Ten coil springs, 4 mm across on a 26 mm circle, preload a spindle's sealed rear bearing with 320 N in all, and this part passes their force to its outer ring. Taking the bearing's front face as datum, the outer ring's flat runs from 25.4 to 31.4 mm diameter, the seal inside it lies only 0.3 mm back, and the floor from which the springs stand out is 2.2 mm ahead; the part must be able to move 0.2 mm forward before it lands on that floor. It sits in a 32.01 mm bore round a 17.6 mm shaft turning at 24,000 rpm and follows the bearing by about 0.05 mm as the shaft warms; the yearly need is 5,000.

Ten separate springs would press on the ring at ten points, and partly on the seal, so a stiff ring has to gather them. I turn it from C45 and grind both faces parallel, because a wedge-shaped washer would tilt the bearing's outer ring.

The thickness is 2 mm, which leaves the 0.2 mm of travel in the 2.2 mm space. Grinding sets it. The bearing side has a recess 27 mm across and 0.5 mm deep, so only the rim touches the outer ring and the seal gains 0.5 mm of clearance. The metal behind the recess is 1.5 mm thick, and the shear at its edge is about 320 / (π x 27 x 1.5) = 2.5 MPa.

At 31.8 mm outside it slides in the bore with 0.1 mm a side. The 21 mm hole clears the turning shaft by 1.7 mm and still leaves metal under the springs' whole width, from 22 to 30 mm.

The model, in FreeCAD:

```python
"""Thrust washer. z = 0 is the face on the springs; z points to the rear, and the bearing's front face is at z = 2."""

import FreeCAD as App
import Part
from FreeCAD import Vector

EDGE = 0.5
WASHER_OD = 31.8
WASHER_ID = 21
WASHER_RIM = 27
WASHER_L = 2

washer = Part.makeCylinder(WASHER_OD / 2, WASHER_L)
washer = washer.cut(Part.makeCylinder(WASHER_ID / 2, WASHER_L))
washer = washer.cut(Part.makeCylinder(WASHER_RIM / 2, EDGE, Vector(0, 0, WASHER_L - EDGE)))

result = washer
Part.show(result)
```
